- Carries a vibrator motor in the middle of a 2.5 m aluminium float that smooths concrete.
- Datum: middle of the float's channel, level with the tops of its two walls. The walls are 3 mm thick, with inner faces 87 mm to each side. The channel's floor rises to a step 48 mm below the datum.
- The motor's foot is 102 mm along the float and 144 across. Its four M8 bolts stand at 76 × 122 mm, centred 4 mm toward the leading wall. Its axis runs along the float, 66 mm above the underside of the foot.
- Load: 3,000 N, turning at 70 Hz, for thousands of hours.
- Added mass cuts the float's stroke: 3 kg at most.
- Alkaline slurry, hosed daily.
- 300 a year.

The float's walls are thin, so the force must enter them over a long stretch. I bend a channel 520 mm long and 173.5 wide to go between them, and bolt it through each wall with four M8, 150 and 228 mm from the middle. Upward, the force puts 375 N on each bolt. Sideways, it acts 113 mm above the bolts and tips the base, which puts about 490 N on each a quarter turn later. Along the wall, each bolt sees about 615 N at most.

Steel of this size would weigh about 7 kg. Aluminium 5052-H32, 6 mm thick, weighs 2.4 and bends to a 9 mm inner radius. Upward, each leg takes 1,500 N. If only the 102 mm under the foot worked, that force on a 27 mm lever would give 66 MPa. Sideways, a quarter turn later, each leg carries 1,500 N down to its bolts, 44 mm below the middle of the top's thickness. That bends the corners with 66 N m, which is 108 MPa on the same 102 mm. The alloy's fatigue strength is about 115.

The top stands 20 mm above the walls. The bends then begin 5 mm above them, and the legs lie flat on their full overlap of 45 mm. The legs end 3 mm above the step. It is cut by laser with its eight wall holes, bent, drilled for the motor and powder coated. Two of the motor's holes end 2.25 mm from a bend, which would pull them out of round if they were cut first.

The gap between the walls is 174 mm, and the coat adds about 0.2 mm to the channel's width. Bent to the full 174, it would be that much too wide to go in. At 173.5 mm over the bare legs it goes in coated with 0.3 mm to spare, and the bolts draw the thin walls against it.

CAD program (FreeCAD, mm):

```python
"""Vibrator base. Origin in the middle of its top."""

import FreeCAD as App
import Part
from FreeCAD import Vector

UP = Vector(0, 0, 1)
BACK = Vector(0, 1, 0)
SIDES = (-1, 1)
PLATE = 6
CLEAR = {3: 3.4, 4: 4.5, 5: 5.5, 6: 6.6, 8: 9, 10: 11, 12: 13}  # clearance holes
FLOAT_Y = -1342
FLOAT_W = 180
FLOAT_WALL = 3
BASE_L, BASE_Z, BASE_FOOT_Z, BASE_BOLT_X, BASE_BOLT_Z, BASE_R = 520, 180, 115, (150, 228), 133, 9
BASE_PLAY = 0.25  # off each wall of the float; the powder coat takes 0.1 of it
VIBRATOR_Y = -1338
VIBRATOR_FEET = (76, 122)


def block(y, low, top, r):
    """A block as long as the base, from -y to y, with its two long top edges rounded."""
    box = Part.makeBox(BASE_L, 2 * y, top - low, Vector(-BASE_L / 2, -y, low))
    edges = [e for e in box.Edges
             if e.BoundBox.XLength > BASE_L - 0.01 and abs(e.CenterOfMass.z - top) < 0.01]
    return box.makeFillet(r, edges)


def grid(w, h, x=0, y=0):
    return [(x + i * w / 2, y + j * h / 2) for i in SIDES for j in SIDES]


y, low = FLOAT_W / 2 - FLOAT_WALL - BASE_PLAY, BASE_FOOT_Z - BASE_Z
base = block(y, low, 0, BASE_R + PLATE).cut(block(y - PLATE, low, -PLATE, BASE_R))

holes = [Part.makeCylinder(CLEAR[8] / 2, 10, Vector(u, v, -8), UP)
         for u, v in grid(*VIBRATOR_FEET, 0, VIBRATOR_Y - FLOAT_Y)]
holes += [Part.makeCylinder(CLEAR[8] / 2, 2 * y + 2, Vector(s * x, -y - 1, BASE_BOLT_Z - BASE_Z), BACK)
          for s in SIDES for x in BASE_BOLT_X]
base = base.cut(holes)

result = base
Part.show(result)
```
